In a robotic mower a small pinion, which turns the cutting-height dial, lies in an open half-bearing of the chassis. This part closes the bearing from above and keeps the pinion from being pushed inward, off its rack, by a thumb on the dial. The joint face is level with the pinion's axis and measures 40 mm across and 18 mm along it, with 3.3 mm pilot holes 13 mm to either side, half way along. The journal is 14 mm at the inner end and narrows outward by 0.6 degrees a side. Between it and the teeth is a collar, 9.5 mm in radius and 3.5 mm long, which ends 0.5 mm short of the joint face. The teeth, 10.5 mm in tip radius, end 12 mm inward of the joint face, and the rack stands on their rear side. Clippings and damp reach the place; 30,000 are needed a year.

Both jobs fit one small moulding in glass-filled PA6, stiff enough for a thin hook and for screw heads.

A 3 mm plate covers the joint face, and a half-round arch about 3 mm thick closes over the journal. Its bore has 0.25 mm of play and follows the journal's taper, so the play is even along the 18 mm.

The hook runs inward on the front side, away from the rack, 0.8 mm outside the teeth. Then it turns in behind their inner face, where 0.4 mm of play remains. A push on the dial thus ends on the hook, and the teeth stay beside the rack. The hook lies just above the joint face, so it can be dropped on with the cap after the pinion is in place.

Two 4.6 mm holes take screws from above. Round each, the arch is cut back to a flat at plate height for the head. The mould parts at the joint face and needs no slide.

The model, in CadQuery:

```python
"""Bearing cap. Closes the pinion's seat in the chassis; its hook reaches round the teeth and keeps them beside the rack.

Drawn in its place on the mower: x forward from the rear axle, y to the left from the middle, z up from the lawn.
The joint face lies at z = 134, the pinion's axis at x = 196, and outward is toward -y.
"""

import math
import cadquery as cq

DIAL_X, DIAL_Z = 196, 134
SCREW_CLEAR = 4.6
HEIGHT_MODULE, HEIGHT_TEETH, HEIGHT_Y = 1, 19, -104  # the pinion, and its inner face
HEIGHT_R = HEIGHT_MODULE * HEIGHT_TEETH / 2
DISC_Z = (8, 11.5)
HEIGHT_JOURNAL = 14
SADDLE_Y, SADDLE_SCREW = (-134, -116), 13


def tan(degrees):
    return math.tan(math.radians(degrees))


def grown(points, by):
    """A closed polygon with each side moved outward."""
    points = [cq.Vector(*p) for p in points]
    sides = list(zip(points, points[1:] + points[:1]))
    turn = math.copysign(1, sum(p.cross(q).z for p, q in sides))
    normals = [(q - p).normalized().cross(cq.Vector(0, 0, turn)) for p, q in sides]
    return [p + (m + n) * (by / (1 + m.dot(n))) for p, m, n in zip(points, normals[-1:] + normals, normals)]


def outline(points, z, by, radius):
    """A polygon as a wire at height z, grown by so much, with round corners."""
    corners = [p + cq.Vector(0, 0, z) for p in grown(points, by)]
    face = cq.Face.makeFromWires(cq.Wire.makePolygon(corners, close=True))
    return face.fillet2D(radius + by, face.Vertices()).outerWire()


def prism(points, z0, z1, draft, radius):
    """A polygon that narrows with its draft from z0 toward z1."""
    ends = ((z0, 0), (z1, -abs(z1 - z0) * tan(draft)))
    return cq.Workplane(obj=cq.Solid.makeLoft([outline(points, z, by, radius) for z, by in ends], True))


def oblong(x0, x1, y0, y1):
    return [(x0, y0), (x1, y0), (x1, y1), (x0, y1)]


SADDLE = oblong(DIAL_X - SADDLE_SCREW - 7, DIAL_X + SADDLE_SCREW + 7, *SADDLE_Y)
SADDLE_SCREWS = [(DIAL_X + s * SADDLE_SCREW, sum(SADDLE_Y) / 2) for s in (-1, 1)]


def on_dial_axis(diameter, y0, y1):
    """A round about the dial's axis, so wide at the pinion's collar, that narrows outward as the pinion's journal does."""
    start = HEIGHT_Y - DISC_Z[1]
    r0, r1 = (diameter / 2 - (start - y) * tan(0.6) for y in (y1, y0))
    return cq.Solid.makeCone(r0, r1, y1 - y0, cq.Vector(DIAL_X, y1, DIAL_Z), cq.Vector(0, -1, 0))


clear, face, root = DIAL_X + HEIGHT_R + HEIGHT_MODULE + 0.8, HEIGHT_Y + 0.4, SADDLE_Y[1] - 3
hook = [(clear, root), (clear + 4.5, root), (clear + 4.5, face + 4.5), (DIAL_X + 3, face + 4.5), (DIAL_X + 3, face), (clear, face)]

# the round over the journal, from just above the joint face
above = cq.Workplane(origin=(DIAL_X, sum(SADDLE_Y) / 2, DIAL_Z + 1)).box(40, 40, 20, centered=(True, True, False))
boss = (
    cq.Workplane(obj=on_dial_axis(HEIGHT_JOURNAL + 6, *SADDLE_Y))
    .intersect(above)
    .intersect(prism(SADDLE, DIAL_Z, DIAL_Z + 12, 2, radius=4))
)

cap = (
    prism(SADDLE, DIAL_Z, DIAL_Z + 3, 2, radius=4)
    .union(prism(hook, DIAL_Z, DIAL_Z + 3, 2, radius=1))
    .union(boss)
    .cut(cq.Workplane(obj=on_dial_axis(HEIGHT_JOURNAL + 0.25, SADDLE_Y[0] - 1, SADDLE_Y[1] + 1)))
)

# room for the screw heads, widening upward, and the screw holes
for x, y in SADDLE_SCREWS:
    head = cq.Solid.makeCone(8.8 / 2, 8.8 / 2 + 9 * tan(2), 9, cq.Vector(x, y, DIAL_Z + 3), cq.Vector(0, 0, 1))
    cap = cap.cut(cq.Workplane(obj=head))
cap = (
    cap.copyWorkplane(cq.Workplane("XY", origin=(0, 0, DIAL_Z + 3)))
    .pushPoints(SADDLE_SCREWS)
    .hole(SCREW_CLEAR, 3)
)

result = cap
```
